Clean rinse water enters a wafer-cleaning bench at the rear and must reach a PVDF distributor pipe inside, 50 mm in diameter with a 44 mm bore and a 25 mm hole in its side. Measured rearward from the distributor's axis, the straight way crosses a sheet wall at 348 mm and the rear skin at 709 mm, both through 27 mm holes, and ends at 750 mm, where the site's 25 mm pipe is fused on. The water is at 2.5 bar and 20 °C, with up to 143 L/min if every valve is open, of which no more than 0.5 bar may be lost here; 12 benches are built a year.

Both ends are fusion joints on one straight line, so a length of stock pipe does the job with no fitting between. PVDF keeps the water clean and fuses to the distributor.

The outside is 25 mm, as the site's pipe and the distributor's hole ask. A 2 mm wall leaves a bore of 21 mm and sees only 0.25 × 21 / (2 × 2) = 1.3 MPa. At 143 L/min the water runs at 0.0024 / 0.000346 = 6.9 m/s. Friction and the loss at the outlet then take about 23.8 kPa × (0.02 × 732 / 21 + 1) = 40 kPa, or 0.4 bar.

The pipe is sawn square to 732 mm and starts 18 mm from the distributor's axis. At the sides of a 25 mm hole the 44 mm bore lies 18.1 mm from that axis, so the square end just fills the hole all round and stands at most 4 mm into the bore. At the rear, 40 mm projects from the skin for the fusion tool.

The model, in OpenSCAD:

```openscad
// Water inlet. It lies along z, which points to the rear; z = 0 is its inner end, 18 mm behind the distributor's axis.
// The Y values count from the front of the bench.

$fn = 96;

DEPTH = 1560;
PIPE_WALL = 2;
MAIN_Y = 850;
WATER_INLET_D = 25;
SPIGOT_Y = DEPTH + 40;
INLET_Y = [MAIN_Y + 18, SPIGOT_Y];
eps = 0.01;

module pipe(length, d, wall) {
    difference() {
        cylinder(h = length, d = d);
        translate([0, 0, -eps])
            cylinder(h = length + 2 * eps, d = d - 2 * wall);
    }
}

pipe(INLET_Y[1] - INLET_Y[0], WATER_INLET_D, PIPE_WALL);
```
